Below the deck of a wheelchair platform, each side needs a screen over the tracks that also holds the outer end of a wheel bolt. Take x = 0 at the deck's rear, forward negative, and z from the floor. A side rail's underside lies at z 183.5 from x -945 to 0. A cross beam 20 mm high ends against the screen's inner face under the rail's front 30 mm.

The 10 mm wheel bolt is at (-110, 75), and its 150 mm wheel turns 2 mm inside the screen. The wheel pushes the bolt up with about 0.9 kN at this end. Keep 25 mm off the floor. We build 300 a year, left and right alike.

A flat sheet does both jobs. It is laser-cut from 1.5 mm DC01 and welded by its top edge to the rail and by its front to the beam's end. Having no bends, the same piece serves left and right.

Most of its length reaches down to z 113, a screen 70 mm deep. At the wheel it drops in a lobe to z 28, which leaves 42 mm of sheet below the bolt's hole and still clears the floor. The lobe widens upwards, so the wheel's push spreads into a long weld.

At the 10.3 mm hole, 900 / (10 × 1.5) = 60 MPa, which plain sheet takes. The lower corners are rounded, the lobe's most of all at 30 mm, because it passes closest to feet and kerbs.

The model, in build123d:

```python
"""Skirt."""

import math
from build123d import *

DECK_Z, DECK_T = 235, 1.5
FRONT_X = -945
RAIL_H = 50
RAIL_TOP = DECK_Z - DECK_T
RAIL_BOTTOM = RAIL_TOP - RAIL_H
FRONT_BEAM_H = 20
SKIRT_T = 1.5
SKIRT_Z = 113
AXLE = (-110, 75)


def rounded(points, radii, closed=False):
    """Lines through the points, with an arc of its radius at each corner."""
    points, stops = [Vector(p) for p in points], []
    for k, (corner, radius) in enumerate(zip(points, radii)):
        if not radius or not closed and k in (0, len(points) - 1):
            stops.append((corner, None, corner))
            continue
        back, on = (points[k - 1] - corner).normalized(), (points[(k + 1) % len(points)] - corner).normalized()
        half = math.radians(back.get_angle(on)) / 2
        lead = radius / math.tan(half)
        stops.append((corner + back * lead, corner + (back + on).normalized() * (radius / math.sin(half) - radius), corner + on * lead))
    edges = []
    for k, (start, middle, end) in enumerate(stops):
        if middle is not None:
            edges.append(Edge.make_three_point_arc(start, middle, end))
        following = stops[(k + 1) % len(stops)][0]
        if (closed or k < len(stops) - 1) and (following - end).length > 1e-4:
            edges.append(Edge.make_line(end, following))
    return Wire(edges)


def outline(points):
    """A face from corners (x, y) or (x, y, radius)."""
    if sum(a[0] * b[1] - b[0] * a[1] for a, b in zip(points, [*points[1:], points[0]])) < 0:
        points = points[::-1]
    return Face(rounded([p[:2] for p in points], [p[2] if len(p) > 2 else 0 for p in points], closed=True))


post = RAIL_BOTTOM - FRONT_BEAM_H - 1
corners = [(FRONT_X, RAIL_BOTTOM), (FRONT_X, post, 3), (-912, post, 3), (-905, 174, 3), (-861, SKIRT_Z, 10), (-182, SKIRT_Z, 8), (-128, 28, 30), (-72, 28, 30),
           (8, 172, 5), (8, RAIL_BOTTOM)]
with BuildPart() as skirt:
    with BuildSketch(Plane.XZ):
        add(outline(corners))
        with Locations(AXLE):
            Circle(10.3 / 2, mode=Mode.SUBTRACT)
    extrude(amount=SKIRT_T / 2, both=True)

result = skirt.part
```
